Inside each pole of a fuse switch, moving contacts must be joined to a Class J fuse that stands in front of the housing. Design the conductor for 100 A. Datum: rotor axis and pole middle; x forward, y up, z left.

- Fuse: its blade, 19 mm wide, lies on a face at x = 51.4, with an M6 screw at y = 46. The nut sits behind, in the housing.
- Housing: the front wall is at x 32.8 to 35, with a way through at y = 34 to 37, z = −10.1 to 1.7. Inside, |z| may reach 15.
- Contacts: two bars, 8 mm wide, grip within 5° of 45°, one on each side of the plane z = 7, out to radius 27.5. They press with about 19 N a side and stand 2 to 2.5 mm apart before they arrive. In OFF, moving copper reaches at most to radius 13 on this line; 8 mm of air is needed.

Turned 180° about x, the same piece holds the fuse's lower end, where the bars arrive from the other side. That makes 160,000 a year.

Three faces are set by the neighbours: a pad for the fuse, a leg through the wall and a blade for the bars. Stamped 3 mm copper, bent twice, joins them without a contact joint between. Both bends have an inside radius of 3 mm, one thickness.

The pad is 20 mm wide, so it backs the whole width of the 19 mm fuse blade, and has a 6.6 mm hole for the screw. The leg is also 20 mm wide in front of the housing. Where it passes the wall, a relief for the knife's bend narrows it to 11 × 3 = 33 mm², which still means only 3 A/mm².

The knife begins at radius 21.5: at least 8.5 mm from the moving copper in OFF, and 6 mm under the bars in ON. Bevels of 20° leave a lip of 0.8 mm that slips between the bars and opens them. They are on both edges, so that one piece suits both ends of the fuse. Silver keeps the contact faces good.

The part in OpenSCAD (millimetres):

```openscad
// Fuse support. A pad for the fuse's blade, a leg through the housing's face, and a knife

$fn = 96;
eps = 0.01;

CU = 3;
CU_R = 3;
STRAP = 20;
PLANE = 7;  // the upper contacts lie this far left, the lower ones as far right
WEB = PLANE - CU / 2 - CU_R;
NECK = WEB - CU / 2;
KNIFE = [[21.5, 3.6], [34, 6.5]];  // radius and half width
KNIFE_LIP = 0.8;
KNIFE_BEVEL = 20;
SUPPORT_BEND = [19.5, 32.5];
LEG_Y = 34;
FUSE_X = 53;
BLADE_T = 3.2;
BOLT_Y = 46;
PAD = FUSE_X - BLADE_T / 2;
PAD_END = 56;
BOLT_HOLE = 6.6;
NUT_TOP = PAD - CU;

ground = true;

rear = SUPPORT_BEND[0];
front = SUPPORT_BEND[1];
root = LEG_Y - CU_R;
knee = NUT_TOP - CU_R;

function polar(r, angle, across = 0) =
    [r * cos(angle) - across * sin(angle), r * sin(angle) + across * cos(angle)];

function unit(v) = v / norm(v);

// The points of an arc of radius r that rounds the corner p between its neighbours a and b.
function arc(a, p, b, r) =
    let (
        u = unit(a - p),
        v = unit(b - p),
        half = acos(u * v) / 2,
        centre = p + unit(u + v) * r / sin(half),
        from = p + u * r / tan(half) - centre,
        start = atan2(from[1], from[0]),
        sweep = sign(cross(v, u)) * (180 - 2 * half),
        n = ceil($fn * abs(sweep) / 360)
    )
    [for (i = [0:n]) centre + polar(r, start + sweep * i / n)];

function xy(c) = [c[0], c[1]];

// A polygon of corners [x, y], or [x, y, radius] where they are round.
module outline(corners) {
    n = len(corners);
    polygon([
        for (i = [0:n - 1])
            let (c = corners[i])
            each len(c) == 3
                ? arc(xy(corners[(i + n - 1) % n]), xy(c), xy(corners[(i + 1) % n]), c[2])
                : [c]
    ]);
}

// The section of a right-angle bend about [x, y], in the first quadrant turned by angle.
// Its ends reach into the flats by eps.
module elbow(x, y, r, t, angle = 0) {
    translate([x, y]) rotate(angle) {
        intersection() {
            difference() {
                circle(r + t);
                circle(r);
            }
            square(r + t + 1);
        }
        translate([r, -eps]) square([t, eps]);
        translate([-eps, r]) square([eps, t]);
    }
}

function knife(angle) = [
    for (i = [1, 0]) concat(polar(KNIFE[i][0], angle, KNIFE[i][1]), [1]),
    for (i = [0, 1]) concat(polar(KNIFE[i][0], angle, -KNIFE[i][1]), [1])
];

// The stretch of a knife's edge that bars meet, on the side s.
function knife_edge(angle, s) =
    let (
        inner = polar(KNIFE[0][0], angle, s * KNIFE[0][1]),
        outer = polar(KNIFE[1][0], angle, s * KNIFE[1][1]),
        far = inner + (outer - inner) * 0.7,
        near = inner - (outer - inner) * 0.2
    )
    s > 0 ? [far, near] : [near, far];

module lead_in(start, end) {
    slope = tan(KNIFE_BEVEL);
    way = end - start;
    translate([start[0], start[1], PLANE])
        rotate([90, 0, 90 + atan2(way[1], way[0])])
            translate([0, 0, -0.5])  // the wheel runs out a little
                linear_extrude(norm(way) + 1)
                    for (s = [1, -1])
                        polygon([
                            [0, s * KNIFE_LIP / 2],
                            [4, s * (KNIFE_LIP / 2 + 4 * slope)],
                            [-1, s * CU],
                            [-1, s * KNIFE_LIP / 2]
                        ]);
}

module leg() {
    translate([0, LEG_Y + CU, 0]) rotate([90, 0, 0]) linear_extrude(CU)
        outline([
            [rear, -STRAP / 2, 1.5], [rear, WEB], [front, WEB],
            [front, NECK, 1.4], [front + CU, NECK, 1.4], [front + CU, STRAP / 2, 1.5],
            [knee, STRAP / 2], [knee, -STRAP / 2]
        ]);
    translate([0, 0, -STRAP / 2]) linear_extrude(STRAP)
        elbow(knee, LEG_Y + CU + CU_R, CU_R, CU, -90);
}

module pad() {
    translate([PAD, 0, 0]) rotate([0, -90, 0]) linear_extrude(CU)
        difference() {
            outline([
                [STRAP / 2, LEG_Y + CU + CU_R], [STRAP / 2, PAD_END, 2],
                [-STRAP / 2, PAD_END, 2], [-STRAP / 2, LEG_Y + CU + CU_R]
            ]);
            translate([0, BOLT_Y]) circle(BOLT_HOLE / 2);
        }
}

module blade() {
    edge = knife(45);
    translate([rear, 0, 0]) rotate([90, 0, 90]) linear_extrude(front - rear)
        elbow(root, WEB, CU_R, CU);
    translate([0, 0, PLANE - CU / 2]) linear_extrude(CU)
        outline([
            [front, root], [rear, root], [rear, edge[0][1]],
            edge[1], edge[2], edge[3],
            [front, edge[3][1] + 4, 3]
        ]);
}

difference() {
    union() {
        leg();
        pad();
        blade();
    }
    if (ground)
        for (s = [1, -1]) {
            ends = knife_edge(45, s);
            lead_in(ends[0], ends[1]);
        }
}
```
